This arm lifts one side of a scrubbing deck. A cross shaft turns it; a twin on the shaft's other end, driven by an actuator, lifts the other side. Both must rise together.

Datum: the shaft's axis, with the deck down.
- The shaft is 20 mm in diameter. Its end has two horizontal flats, 13.97 mm apart and 7.5 mm long, behind which the full round forms a shoulder. A 30 mm washer and an M8 screw hold the arm on.
- The deck's pin lies 258.3 mm ahead of the axis and 30 mm below it. It runs in a flanged acetal bush with a shank of 14 mm, 8 mm long.

Travel is 13°. The deck weighs 435 N, shared by both arms. If it jams on this side, the actuator can put 910 N on the pin. Splash water. We build 300 a year.

The arm is a flat lever, so it is laser-cut from 8 mm S690QL plate, reamed for the bush, broached for the shaft and powder-coated with both holes and the clamped faces masked. Eight millimetres matches the bush's shank and stands 0.5 mm proud of the shaft's end, so the washer clamps the arm against the shoulder.

The bar is 30 mm deep. In a jam at the full 910 N its weakest section, where it leaves the boss, sees 910 × 244 / 1,200 mm³ = 185 MPa, about a quarter of yield. A 44 mm boss leaves metal round the shaft hole.

The flats are broached to 14.00 mm. Laser-cut flats would be looser, and play here lets one side of the deck hang. With 0.03 mm on flats 14.3 mm long, the pin drops about 0.5 mm.

The flats are the weak spot, and they set the steel. Half the deck's weight loads their edges to about 240 MPa, but a full jam would bruise them and add play: 910 N makes that about 1,000 MPa, nearly three times the yield of S355. S690QL yields at 690 MPa, which alone is still 310 MPa short. So the designer of the control board, which feeds the actuator, is asked for a current limit that holds the force on the pin to 550 N, a quarter above the deck's 435 N. The edges then see 240 × 550 / 217.5 = 607 MPa, 12% below yield; the limit may stray up to 625 N before they give.

The same torque passes through the twin and the shaft. The twin's designer is asked for S690QL too, and the shaft's designer for 42CrMo4, quenched and tempered, which yields at 750 MPa.

CAD program (CadQuery, mm):

```python
"""Lift arm, drawn lying flat: the shaft's axis is z, ahead is -x and up is +y."""

from math import asin, cos, degrees, radians, sin
import cadquery as cq

HEAVY = 8  # S690QL plate: a jam held to 550 N loads the edges of the flats to 607 MPa
BUSH_D = 14
LINK_R = 13
LIFT = 60
DECK_LINK = 260
SHAFT_D = 20
SHAFT_FLATS = 14
SHAFT_HOLE = SHAFT_D + 0.2
DECK_ANGLE = degrees(asin(LIFT / 2 / DECK_LINK))

ARM_END = (-DECK_LINK * cos(radians(DECK_ANGLE)), -DECK_LINK * sin(radians(DECK_ANGLE)))
width = 2 * LINK_R + 4


def double_d(d, flats, height):
    """The end of a shaft with two flats."""
    end = cq.Workplane("XY").circle(d / 2).extrude(height)
    return end.intersect(cq.Workplane("XY").rect(d + 2, flats).extrude(height))


arm = (
    cq.Workplane("XY")
    .pushPoints([(ARM_END[0] / 2, ARM_END[1] / 2)])
    .slot2D(DECK_LINK + width, width, DECK_ANGLE)
    .extrude(HEAVY)
    .union(cq.Workplane("XY").circle(44 / 2).extrude(HEAVY))
    .cut(cq.Workplane("XY").moveTo(*ARM_END).circle(BUSH_D / 2).extrude(HEAVY))
    .cut(double_d(SHAFT_HOLE, SHAFT_FLATS, HEAVY))
)

result = arm
```
